- Job: hold an ultrasonic ranger upright at the front edge of a robot's deck, looking straight ahead.
- Datum: deck surface, below the middle of the ranger; y runs rearward from the bracket's front face.
- Ranger: two cans, 16 mm across and 12 mm long, 26 mm apart, on a board 45 × 20 × 1.6 mm. Their axes lie 21 mm above the deck.
- The board has holes for M1.6 screws, 20.5 mm either side of the middle and 8.2 mm below the can axes. Solder joints on its front need 3 mm of air.
- Deck holes for M3: x ±7, y 13.
- An upper deck lies 46 mm above the lower one.
- Load: the ranger's few grams and the tug of its plug.
- Dry, indoors. 40 needed a year.

One strip of 3 mm acrylic does the job: laser-cut flat, then bent hot into a face and a 21 mm foot. The bend has a 3 mm inner radius.

The face is 52 mm wide, with two 17 mm eyes that leave 0.5 mm round each can. It follows the cans in two lobes of 13 mm radius and tops out at 34 mm, well under the upper deck.

The board sits 3.5 mm behind the face on spacers, which clears its solder joints. The cans still stand 5.5 mm proud in front, so the plate doesn't stand in the sound's way. The M1.6 holes are tapped in the acrylic. An 8 mm screw passes board and spacer and takes 2.9 of the 3 mm. Only 1.8 mm of material is left between each of these holes and its eye, so the screws are tightened lightly.

CAD program (build123d, mm):

```python
"""Ranger bracket. Bent hot; the face stands on y = 0, the foot points back."""

from functools import cache
from build123d import *

DECK_T = 6
UNDER_Z = 66
BAY_Z = UNDER_Z + DECK_T
CLEAR = {1.6: 1.8, 2.5: 2.7, 3: 3.4, 4: 4.5}
RANGER_Z = 93
CAN_PITCH = 26
RANGER_SCREW_D = 1.6
RANGER_SCREW_X = 20.5
RANGER_SCREW_Z = -8.2
BRACKET_W, BRACKET_T, BRACKET_FOOT, BRACKET_EYE, BRACKET_NOTCH = 52, 3, 21, 17, 6
EYE_Z, LOBE_R = RANGER_Z - BAY_Z, (BRACKET_W - CAN_PITCH) / 2
BRACKET_BOLT_X, BRACKET_BOLT_Y = 7, 13
BRACKET_BOLTS = [(x, BRACKET_BOLT_Y) for x in (-BRACKET_BOLT_X, BRACKET_BOLT_X)]
RANGER_SCREWS = [(x, RANGER_SCREW_Z) for x in (-RANGER_SCREW_X, RANGER_SCREW_X)]


@cache
def bracket_lobes():
    """The face above its bend, about the middle of the two cans."""
    with BuildSketch() as face:
        Rectangle(BRACKET_W, EYE_Z - 2 * BRACKET_T, align=(Align.CENTER, Align.MAX))
        Rectangle(CAN_PITCH, 2 * BRACKET_NOTCH)
        with GridLocations(CAN_PITCH, 0, 2, 1):
            Circle(LOBE_R)
            Circle(BRACKET_EYE / 2, mode=Mode.SUBTRACT)
    return face.sketch


with BuildPart() as part:
    with BuildSketch(Plane.YZ) as section:
        Polygon((0, 0), (BRACKET_FOOT, 0), (BRACKET_FOOT, BRACKET_T), (BRACKET_T, BRACKET_T), (BRACKET_T, EYE_Z), (0, EYE_Z), align=None)
        fillet(section.vertices().sort_by_distance((0, 0, 0))[0], 2 * BRACKET_T)
        fillet(section.vertices().sort_by_distance((BRACKET_T, BRACKET_T, 0))[0], BRACKET_T)
    extrude(amount=BRACKET_W / 2, both=True)
    split(bisect_by=Plane.XY.offset(2 * BRACKET_T), keep=Keep.BOTTOM)
    with BuildSketch(Plane.XZ):
        with Locations((0, EYE_Z)):
            add(bracket_lobes())
    extrude(amount=-BRACKET_T)
    fillet(part.edges().filter_by(Axis.Z).group_by(Axis.Y)[-1], 2)
    with Locations(*BRACKET_BOLTS):
        Hole(CLEAR[3] / 2)
    with Locations(Pos(0, 0, EYE_Z) * Plane.XZ.location):
        with Locations(*RANGER_SCREWS):
            Hole(RANGER_SCREW_D / 2)

result = part.part
```
